The right-hand end of a syringe pump's case must close a bent shell of 1.5 mm aluminium 5052, hold the power switch and let the power plug in. In mm back from mid-depth and up from the bench, the shell's outside runs through (-80, 3), (-80, 34), (-7, 34), (-2.8, 58), (80, 58) and (80, 3), with 3 mm radii at its three upper outward corners and 1.5 mm in the inward one. A snap-in rocker switch, pressed with 3.5 N, sits at (-9.5, 21) in a cut-out 19.6 mm along the depth and 6.8 mm high, and grips panels of 2 to 3 mm; a DC socket stands 0.5 mm behind the inner face at (14, 19.1), and its plug has an 11 mm grip; people handle the case and wipe it with 70% ethanol, and we build 500 a year.

A flat plate is enough here: 2.5 mm aluminium 5052, laser-cut to the shell's outline with both openings in the same cut. It is the shell's own alloy, so the two weld together.

The thickness lies in the middle of the switch's 2 to 3 mm range. It also leaves room to round the outer edge by 2 mm when the weld is dressed, which the shell's 1.5 mm sheet could not give. The bottom edge stays square.

The plug's opening is 11.5 mm, because the grip itself has to enter. The socket lies 3 mm behind the outer face, and a hole for the 5.5 mm plug alone would hold the plug that far out. This leaves 0.25 mm round the grip. About 8 mm of plate remains between the two openings. The plate is powder-coated together with the shell, after welding.

The model, in FreeCAD:

```python
"""Right wall."""

import math
import FreeCAD as App
import Part
from FreeCAD import Vector

DEPTH = 160
FOOT_H = 3
PANEL_Z, DECK_Z, RISER_Y, RISER_LEAN = 34, 58, -7, 10
SHELL_T, WALL_T, WALL_EDGE = 1.5, 2.5, 2
ROCKER_Y, ROCKER_Z, ROCKER_HOLE = -9.5, 21, (19.6, 6.8)  # the cut-out for a panel of 2 to 3
JACK_Y = 14
JACK_HOLE = 11.5
JACK_RISE = 6.5
BOARD_T = 1.6
POST = 8
CONTROL_Z = FOOT_H + POST
JACK_Z = CONTROL_Z + BOARD_T + JACK_RISE
TOL = 1e-3


def case_plate(low):
    """The case seen from the side, down to the height low, as a plate."""
    crest = RISER_Y + (DECK_Z - PANEL_Z) * math.tan(math.radians(RISER_LEAN))
    points = [(-DEPTH / 2, low), (DEPTH / 2, low), (DEPTH / 2, DECK_Z), (crest, DECK_Z), (RISER_Y, PANEL_Z), (-DEPTH / 2, PANEL_Z)]
    outline = Part.makePolygon([Vector(0, y, z) for y, z in points + points[:1]])
    plate = Part.Face(outline).extrude(Vector(WALL_T, 0, 0))

    def corner(y, z):
        middle = Vector(WALL_T / 2, y, z)
        return [e for e in plate.Edges if e.CenterOfMass.distanceToPoint(middle) < TOL]

    plate = plate.makeFillet(2 * SHELL_T, corner(DEPTH / 2, DECK_Z) + corner(crest, DECK_Z) + corner(-DEPTH / 2, PANEL_Z))
    return plate.makeFillet(SHELL_T, corner(RISER_Y, PANEL_Z))


def end_plate(plate, edge):
    """A plate that closes a bent section; the welded edge is dressed round."""
    low = plate.BoundBox.ZMin
    rim = [e for e in plate.Edges if e.CenterOfMass.x > WALL_T - TOL and e.CenterOfMass.z > low + TOL]
    return plate.makeFillet(edge, rim)


plate = end_plate(case_plate(FOOT_H), WALL_EDGE)
rocker = Part.makeBox(WALL_T, ROCKER_HOLE[0], ROCKER_HOLE[1],
                      Vector(0, ROCKER_Y - ROCKER_HOLE[0] / 2, ROCKER_Z - ROCKER_HOLE[1] / 2))
jack = Part.makeCylinder(JACK_HOLE / 2, WALL_T, Vector(0, JACK_Y, JACK_Z), Vector(1, 0, 0))

result = plate.cut(rocker).cut(jack)
Part.show(result)
```
